Frost on this refrigerator's rear wall melts between cooling runs, and a drain is ruled out for safety. Catch the water in something a gloved hand can draw out.

Measure from the lowest side ledges, the centre line and the rear wall. The ledges begin 47 mm from the wall, where they reach in to 227 mm off centre and are flat from 233.8 to 237.1; they spread 1 degree a side towards the door. A drip strip, 430 mm long, releases water 13 mm from the wall and 27 mm above the ledges. The lowest shelf's trim is 30 mm above them.

The chamber floor is 39 mm below the ledges, but only as far as 200 mm from the wall.

Hold at least 2.5 L and empty without tipping, through outlets shut by silicone bungs 10.8 mm thick with 14 mm heads. It meets water and ethanol. 3,000 a year.

Water must be caught, held and let out in a low space. The tray is moulded in HIPS with 2 mm walls, which suits cold water and dilute ethanol.

Its pan is 446 mm wide and 232 mm deep, with its rim 17 mm above the ledges, below the drip strip. Runners on both sides spread by 1 degree like the ledges, so they bear along most of their 190 mm.

The floor falls 25 mm from the middle to each side, towards two spouts. These reach 43 mm below the ledges, too low for the chamber floor at the rear, so they sit 221 mm from the wall, in front of its edge. Their bore narrows to 9.9 mm, which squeezes the bung tight.

A 114 x 80 mm notch in the front's middle takes the hand, where the tray is shallowest and loses least volume. About 91,000 mm² x 32 mm mean depth gives 2.9 L to the brim.

The model, in FreeCAD:

```python
"""Tray. z = 0 is the ledges' top, x = 0 the centre line; y = 0 is the tray's rear edge, 4 mm in front of the rear wall, and y points to the wall."""

import math

import FreeCAD as App
import Part
from FreeCAD import Vector

SIDES = (-1, 1)
DRAFT = 1
LEAN = math.tan(math.radians(DRAFT))
SHELF_W = 473
TRAY_W = 446
TRAY_D = 232
TRAY_RIM = 17
RUNNER_L = 190
SPOUT_X, SPOUT_Y, SPOUT_L = 208, -217, 43
SLEEVE_BORE = 10


def outline(w, d, r, z):
    """A rectangle around the z axis, with round corners if r is given."""
    x, y = w / 2 - r, d / 2 - r
    corners = [Vector(x, y, z), Vector(-x, y, z), Vector(-x, -y, z), Vector(x, -y, z)]
    if not r:
        return Part.makePolygon(corners + corners[:1])
    arcs = [Part.makeCircle(r, c, Vector(0, 0, 1), 90 * i, 90 * i + 90) for i, c in enumerate(corners)]
    edges = []
    for arc, following in zip(arcs, arcs[1:] + arcs[:1]):
        edges += [arc, Part.makeLine(arc.valueAt(arc.LastParameter), following.valueAt(following.FirstParameter))]
    return Part.Wire(edges)


def block(w, d, h, at=(0, 0, 0), r=0):
    """A drafted block that stands on at and narrows away from it; a negative h hangs down."""
    inset = abs(h) * LEAN
    end = outline(w - 2 * inset, d - 2 * inset, r - inset if r else 0, h)
    return Part.makeLoft([outline(w, d, r, 0), end], True, True).translated(Vector(*at))


def peg(d, h, at=(0, 0, 0), draft=DRAFT):
    """The same, round."""
    end = d / 2 - abs(h) * math.tan(math.radians(draft))
    return Part.makeCone(d / 2, end, abs(h), Vector(*at), Vector(0, 0, h))


def prism(corners, along):
    points = [Vector(*c) for c in corners]
    return Part.Face(Part.makePolygon(points + points[:1])).extrude(along)


def tray_form(t):
    """The tray's outside, less t: its floor falls to both sides, and a notch in front takes the hand."""
    x = TRAY_W / 2
    form = block(TRAY_W - 2 * t, TRAY_D - 2 * t, -50, (0, -TRAY_D / 2, TRAY_RIM), 6 - t)
    below = prism([(-x, 0, t - 29), (0, 0, t - 4), (x, 0, t - 29), (x, 0, -50), (-x, 0, -50)], Vector(0, -TRAY_D, 0))
    notch = block(114 + 2 * t, 160 + 2 * t, 50, (0, -TRAY_D, TRAY_RIM - 50), 6 + t)
    return form.cut(below).cut(notch)


def runners(height):
    """The tray lies on the lowest ribs with them."""
    x, wider, y = SHELF_W / 2, RUNNER_L * LEAN, (RUNNER_L - TRAY_D) / 2
    plate = prism([(x, y, 0), (-x, y, 0), (-x - wider, y - RUNNER_L, 0), (x + wider, y - RUNNER_L, 0)], Vector(0, 0, height))
    return plate.cut(Part.makeBox(2 * SPOUT_X, TRAY_D, height, Vector(-SPOUT_X, -TRAY_D, 0)))


tray = tray_form(0)
tray = tray.fuse([runners(2)] + [block(2.7, RUNNER_L, TRAY_RIM - 2, (s * (TRAY_W / 2 - 1), -TRAY_D / 2, 2)) for s in SIDES])
tray = tray.fuse([peg(14.4, 20 - SPOUT_L, (s * SPOUT_X, SPOUT_Y, -20)) for s in SIDES]).removeSplitter()
tray = tray.cut(tray_form(2))
tray = tray.cut([peg(SLEEVE_BORE + 0.3, 20 - SPOUT_L, (s * SPOUT_X, SPOUT_Y, -20), 0.5) for s in SIDES])

result = tray.removeSplitter()
Part.show(result)
```
